The casing of a slurry pump collects what the impeller throws out and sends it upward. Datum is the impeller's axis and mid-plane. The impeller is 200 mm across and turns anticlockwise seen from above, moving 80 m³/h of sandy water with stones of up to 29 mm. A back plate enters from above and a wear plate from below, each 205.8 mm in diameter and with an O-ring round its rim. A mounting plate lies 47 mm above the datum; its 68.9 mm outlet is at x 119, y 150 mm. M12 bolts reach that plate at 172 mm radius, at 80°, 200°, 255° and 320°, and at x 179, y 70. Shut-off pressure is 2.5 bar. Twenty casings are needed a year.

Pressure hardly matters to hardened steel: 0.25 MPa × 152/11 is 3.5 MPa of hoop stress, and the flat sides, which reach up to 60 mm from wall to bore, add about 0.25 × 60²/2 × 6/11² = 22 MPa of bending in the wall. Its 11 mm are there to wear. White iron would last well but needs grinding or boron nitride tools throughout, so the casing is 42CrMo4, machined soft and then hardened, with its seats ground last.

A spiral passage is a job for a core, and 20 a year suit sand casting. The outside has 2° of draft, and both faces carry 3 mm to mill off.

The spiral opens toward a throat 66 mm square, where the flow runs at about 5 m/s. Its tongue stands about 30 mm from the impeller, so a 29 mm stone can pass. The passage ends in a round under the outlet, which opens upward inside an O-ring groove.

One 206 mm bore takes both plates. Five ears have plain 14.5 mm holes, as threads in hardened steel would be troublesome.

The part in CadQuery (millimetres):

```python
"""Volute."""

import math
import cadquery as cq


def sin(degrees):
    return math.sin(math.radians(degrees))


def cos(degrees):
    return math.cos(math.radians(degrees))


def polar(radius, degrees):
    return radius * cos(degrees), radius * sin(degrees)


def ring_of(count, circle, first=0):
    return [polar(circle / 2, first + k * 360 / count) for k in range(count)]


FACE_GROOVE, FACE_CORD = (4, 2.3), 3  # for an O-ring between flat faces
RISER_D = 76.1
PIPE_WALL = 3.6
RISER_BORE = RISER_D - 2 * PIPE_WALL
OUTLET_X, OUTLET_Y, OUTLET_ROOM_R, OUTLET_BOSS_R = 119, 150, 38, 54  # the throat runs along +y of the volute, and opens upward
THROAT, SPIRAL_GROWTH, VOLUTE_WALL, VOLUTE_HALF = 66, 24, 11, 47
CAST_DRAFT = 2
EAR_R, EAR_W, EAR_HOLE = 172, 30, 14.5  # the hard casing has no threads: bolts pass through its ears, into the mounting plate
COVER_EARS, VOLUTE_EARS = ring_of(3, 2 * EAR_R, 80), [(OUTLET_X + 60, 70), polar(EAR_R, 255)]
COVER_BORE = 206
COVER_LEAD = 1
PORT_RING = (86, FACE_CORD)


def port_groove():
    """The room of the O-ring round a slurry port, down from z = 0."""
    return (
        cq.Workplane("XY")
        .circle((sum(PORT_RING) + FACE_GROOVE[0]) / 2)
        .circle((sum(PORT_RING) - FACE_GROOVE[0]) / 2)
        .extrude(-FACE_GROOVE[1])
    )


def spiral(wall, end, ears=()):
    """The volute's outline at its parting: two half circles that open toward the throat, which ends in a round under the outlet."""
    outer, inner, step = OUTLET_X + THROAT / 2 + wall, OUTLET_X - THROAT / 2 - wall, SPIRAL_GROWTH / 4
    back, small = outer - 2 * step, outer - 3 * step
    tongue = (inner, math.sqrt(small**2 - (inner + step) ** 2))
    plate = (
        cq.Workplane("XY")
        .moveTo(outer, 0)
        .lineTo(outer, OUTLET_Y)
        .lineTo(inner, OUTLET_Y)
        .lineTo(*tongue)
        .threePointArc((-step, small), (-back, 0))
        .threePointArc((step, step - outer), (outer, 0))
        .close()
        .extrude(-1)
    )
    plate = plate.union(
        cq.Workplane("XY", origin=(OUTLET_X, OUTLET_Y, 0))
        .transformed(rotate=(0, 0, -90))
        .circle(end)
        .extrude(-1)
    )
    for x, y in ears:
        plate = plate.union(
            cq.Workplane("XY", origin=(x, y, 0))
            .transformed(rotate=(0, 0, math.degrees(math.atan2(y, x))))
            .center(-EAR_W, 0)
            .slot2D(3 * EAR_W, EAR_W)
            .extrude(-1)
        )
    outline = plate.faces(">Z").wires().val()
    return outline.fillet2D(5, [v for v in outline.Vertices() if is_corner(outline.Edges(), v)])


def is_corner(edges, vertex):
    a, b = (edge.tangentAt(t) for edge in edges for t in (0, 1) if (edge.positionAt(t) - vertex.Center()).Length < 1e-4)
    return a.cross(b).Length > 0.01


def drafted(outline, half, radius=0):
    """A body that tapers both ways from z = 0, with the edges of its two faces rounded if a radius is given."""
    body = cq.Workplane("XY").add(outline).toPending().extrude(half, taper=CAST_DRAFT)
    if radius:
        body = body.faces(">Z").edges().fillet(radius)
    return body.mirror("XY", union=True)


def volute_outside():
    return drafted(spiral(VOLUTE_WALL, OUTLET_BOSS_R, COVER_EARS + VOLUTE_EARS), VOLUTE_HALF)


def volute_room():
    return drafted(spiral(0, OUTLET_ROOM_R), THROAT / 2, 8)


OUTLET_DEPTH = VOLUTE_HALF - THROAT / 2 + 5

top = cq.Workplane("XY", origin=(0, 0, VOLUTE_HALF))
outlet = (OUTLET_X, OUTLET_Y, VOLUTE_HALF)

volute = (
    volute_outside()
    .cut(volute_room())
    .copyWorkplane(top)
    .hole(COVER_BORE)
    .faces(">Z or <Z")
    .edges("%CIRCLE")
    .filter(lambda e: abs(e.radius() - COVER_BORE / 2) < 0.01)
    .chamfer(COVER_LEAD)
    .copyWorkplane(top)
    .pushPoints(COVER_EARS + VOLUTE_EARS)
    .hole(EAR_HOLE)
    .cut(cq.Workplane("XY", origin=outlet).circle(RISER_BORE / 2).extrude(-OUTLET_DEPTH))
    .cut(port_groove().translate(outlet))
)

result = volute
```
